Please design the piece that carries the filler-wire tube under a handheld laser welding head and lets the welder set its angle.

Use the wire's axis as datum, with y across and z up toward the head. The tube has an M8 × 1 thread along its whole length. Two M8 nuts with 16 mm washers clamp it fore and aft of your piece, and the clamped length must be 9 mm. The pivot is an M3 screw at z 20, running across, which threads into a fixed bracket. The bracket's flat side lies at y −3, and its eye, 9 mm in diameter, occupies y −3 to 4. Under the screw's head goes an M3 wave washer.

The joint holds by friction against the guide's own weight and the drag of the wire liner. There is some spatter. One per head, 1,500 heads a year.

The piece is a short barrel round the tube with a flat arm up to the pivot. I mill it from 6061-T6 and anodise it.

The barrel is 16 mm in diameter, the same as the washers, and 9 mm long between flat ends. Its 8.1 mm hole lets the threaded tube slide when the nuts are loose and leaves almost 4 mm of wall.

The arm lies beside the bracket, from y −7 to −3. Its 4 mm thickness takes the squeeze of the M3 screw through a 3.2 mm hole. The top is rounded about the pivot to match the bracket's eye. The eye's lower edge is 7.5 mm above the barrel, so the two do not meet as the holder swings. A 2.1 mm fillet joins arm and barrel, where the arm bends.

The model, in build123d:

```python
"""Swivel holder."""

from collections import namedtuple
from math import radians, tan
from build123d import *

INSERT_D = 5
WIRE_DROP = 20
LAP_Y = -3
HOLDER_D = 16
HOLDER_L = 9
ARM_T = 4
X = Vector(1, 0, 0)
Y = Vector(0, 1, 0)
PITCH = {2: 0.4, 2.5: 0.45, 3: 0.5, 4: 0.7, INSERT_D: 0.5, 6: 1}
Outline = namedtuple("Outline", "plane corners start end")  # corners (a, b, radius), extruded from start to end
Holes = namedtuple("Holes", "spots way d depth kind", defaults=["drill"])  # drill, flat, bore, ream, tap, flat tap, sink


def sketch_of(outline):
    with BuildSketch(outline.plane.offset(outline.start), mode=Mode.PRIVATE) as sketch:
        Polygon(*[c[:2] for c in outline.corners], align=None)
        for a, b, radius in outline.corners:
            if radius:
                fillet(sketch.vertices().sort_by_distance((a, b, 0))[0], radius)
    return sketch.sketch


def pad(outline, mode=Mode.ADD):
    extrude(sketch_of(outline), outline.end - outline.start, dir=outline.plane.z_dir, mode=mode)


def spin(points, plane=Plane.XY, mode=Mode.ADD):
    """Revolves (x, diameter) points about the plane's x axis."""
    with BuildSketch(plane, mode=Mode.PRIVATE) as sketch:
        Polygon(*[(x, d / 2) for x, d in points], align=None)
    revolve(sketch.sketch, Axis(plane.origin, plane.x_dir), mode=mode)


def pilot(holes):
    """Diameter and depth of the drill that goes before a tap or reamer."""
    if "tap" in holes.kind:
        return holes.d - PITCH[holes.d], holes.depth + 1.8 * PITCH[holes.d]
    if holes.kind == "ream":
        return round(holes.d - 0.2, 1), holes.depth + 0.6
    return holes.d, holes.depth


def drill(*groups):
    for holes in groups:
        core, deep = pilot(holes)
        point = 0 if holes.kind in ("flat", "flat tap", "bore") else core / 2 * tan(radians(20))
        mouth = [(0, holes.d), (holes.depth, holes.d)]
        if holes.kind == "sink":
            mouth = [(0, holes.d + 2.3), (1.15, holes.d), (deep, holes.d)]
        steps = mouth + ([(holes.depth, core), (deep, core)] if core < holes.d else [])
        for p in holes.spots:
            plane = Plane(p, x_dir=holes.way, z_dir=Plane(p, z_dir=holes.way).x_dir)
            spin([(0, 0), *steps, (deep + point, 0)], plane, Mode.SUBTRACT)


EYE_R = HOLDER_L / 2
SWIVEL_SIDE = Outline(Plane.XZ, [(-EYE_R, -HOLDER_D, 0), (EYE_R, -HOLDER_D, 0), (EYE_R, WIRE_DROP + EYE_R, EYE_R - 0.1),
                                 (-EYE_R, WIRE_DROP + EYE_R, EYE_R - 0.1)], -HOLDER_D, HOLDER_D)
SWIVEL_HOLES = {
    "wire tube": Holes([(EYE_R, 0, 0)], -X, 8.1, HOLDER_L + 0.5),
    "pivot": Holes([(0, LAP_Y - ARM_T, WIRE_DROP)], Y, 3.2, ARM_T + 0.5)}


def swivel_end():
    with BuildSketch(Plane.YZ.offset(-HOLDER_L / 2), mode=Mode.PRIVATE) as end:
        Circle(HOLDER_D / 2)
        with Locations((LAP_Y, 0)):
            Rectangle(ARM_T, WIRE_DROP + EYE_R, align=(Align.MAX, Align.MIN))
        fillet(end.vertices().filter_by_position(Axis.Y, 1, HOLDER_D / 2), 2.1)
    return end.sketch


with BuildPart() as holder:
    extrude(swivel_end(), HOLDER_L)
    pad(SWIVEL_SIDE, Mode.INTERSECT)
    drill(*SWIVEL_HOLES.values())

result = holder.part
```
